- Half of the housing round a sonar lift on a boat's deck. Two equal covers close it, one from each side.
- Datum: the lift's axis, on top of its base plate.
- Fixing points: two 20 mm square posts, 68 mm to the side and 158 mm ahead and behind. Their end faces have M5 threads at heights 40, 137, 234, 331 and 428 mm.
- Inside: a motor reaches 103 mm to the side up to 147 mm height, and its mounting plate 123 mm up to 81 mm. The top plate reaches 78 mm to the side, and its upper face is at 468 mm.
- Moving inside: a collar on the lift's rear rod, which reaches 133 mm behind the axis. It runs between heights of 20 and 436 mm and meets a guide bush at each end, driven with 1700 N, at peak 2500 N.
- The base plate ends 180 mm to the side.
- Cables enter from ahead, up to 50 mm off the axis.
- Spray and rain get in and must leave again. No load beyond handling.
- 60 a year.

The motor is wide at the bottom and the top plate narrow, so the side leans 8°: 81 mm from the axis at the top, about 147 at the foot. A vertical side at 81 mm would cut into the motor.

I fold each cover from one 2 mm 5052 sheet, which bends without cracking, and powder-coat it. Two flanges wrap round the front and back onto the posts, where ten M5 screws in 6 mm holes hold them. Each flange stops 0.5 mm short of the middle, so the pair never clash.

Four notches, 8 mm high, run from each flange's free edge to 55 mm off the axis. In front they slide over the cables as the cover goes on, and since both flanges are alike, the same cover fits either side. From the bottom up they take the cables of the limit switches, lamps, lift motor and radar, at heights of 34, 69, 96 and 154 mm. I ask the harness's designer to lead each cable level through its notch. The coat takes up to 0.2 mm of the height, so the thickest cable, 7.7 mm, just slides in. The notches' edges are rounded before coating, to spare the sheaths.

Rows of 8 mm holes, 99 in the side and 27 in each flange, and a 1 mm gap above the base plate let the housing drain and dry.

Holes and notches stop at 8 mm because the collar shuts on its bushes with up to 2500 N, about 35 mm inside the rear flange. A hand would fit through a 104 mm wide window there, or through 44 mm slots in the side. ISO 13857 asks for 20 mm of distance behind an 8 mm slot and 5 mm behind an 8 mm round hole; a 10 mm slot would already need 80 mm.

One way in remains that the covers can't screen: the top plate's cable slot, 76 x 38 mm inside its grommet, opens right beside the rear bush, and fingers fit through it. I ask the top plate's designer to guard it before the lift runs.

CAD program (CadQuery, mm):

```python
"""Tower cover. x (to the side) and y (aft) count from the lift's axis; z counts from 912 mm below the top of the base plate."""

from math import cos, radians, sin
import cadquery as cq

DECK_Z = 900
PLATE_T = 12
TOWER_Z = 1383
TOWER_HALF = 81
TOWER_LEAN = radians(8)
TOWER_Y = 170
COVER_T = 2
BASE_Z = DECK_Z + PLATE_T
AIR_D = 8  # no hole or notch is wider, so that fingers stay clear of the lift's collar
NOTCH_HALF, NOTCH_Z = 55, (946, 981, 1008, 1066)  # for the cables; edges rounded before coating
POSTS = [(x, y) for x in (-68, 68) for y in (-158, 158)]
POST_HOLES = range(952, 1341, 97)


def block(x0, x1, y0, y1, z0, z1):
    return cq.Workplane(origin=(x0, y0, z0)).box(x1 - x0, y1 - y0, z1 - z0, centered=False)


def grid(xs, ys):
    return [(x, y) for x in xs for y in ys]


def tower_side():
    """The outer face of the port cover's sloping side: x runs down the slope, z into the tower."""
    return cq.Plane(
        origin=(TOWER_HALF, TOWER_Y, TOWER_Z),
        xDir=(sin(TOWER_LEAN), 0, -cos(TOWER_LEAN)),
        normal=(-cos(TOWER_LEAN), 0, -sin(TOWER_LEAN)),
    )


side = tower_side()
channel = (
    cq.Workplane()
    .box(2 * 520, 2 * TOWER_Y, 170, centered=(True, False, False))
    .edges("|X and <Z")
    .fillet(2 * COVER_T)
    .faces("<X or >X or >Z")
    .shell(-COVER_T)
)
flank_holes = (
    cq.Workplane("XZ")
    .pushPoints([(0, z) for z in NOTCH_Z])
    .slot2D(2 * NOTCH_HALF, AIR_D)
    .pushPoints(grid((14, 32, 50), range(1095, 1296, 25)))
    .circle(AIR_D / 2)
    .pushPoints(grid(POSTS[-1][:1], POST_HOLES))
    .circle(6 / 2)
    .extrude(200, both=True)
)
side_holes = (
    cq.Workplane(side)
    .pushPoints(grid(range(40, 281, 30), range(TOWER_Y - 75, TOWER_Y + 76, 15)))
    .circle(AIR_D / 2)
    .extrude(COVER_T)
)
cover = (
    cq.Workplane(obj=channel.val().moved(side.location))
    .intersect(block(0.5, 200, -200, 200, BASE_Z + 1, TOWER_Z))
    .cut(flank_holes)
    .cut(side_holes)
)

result = cover
```
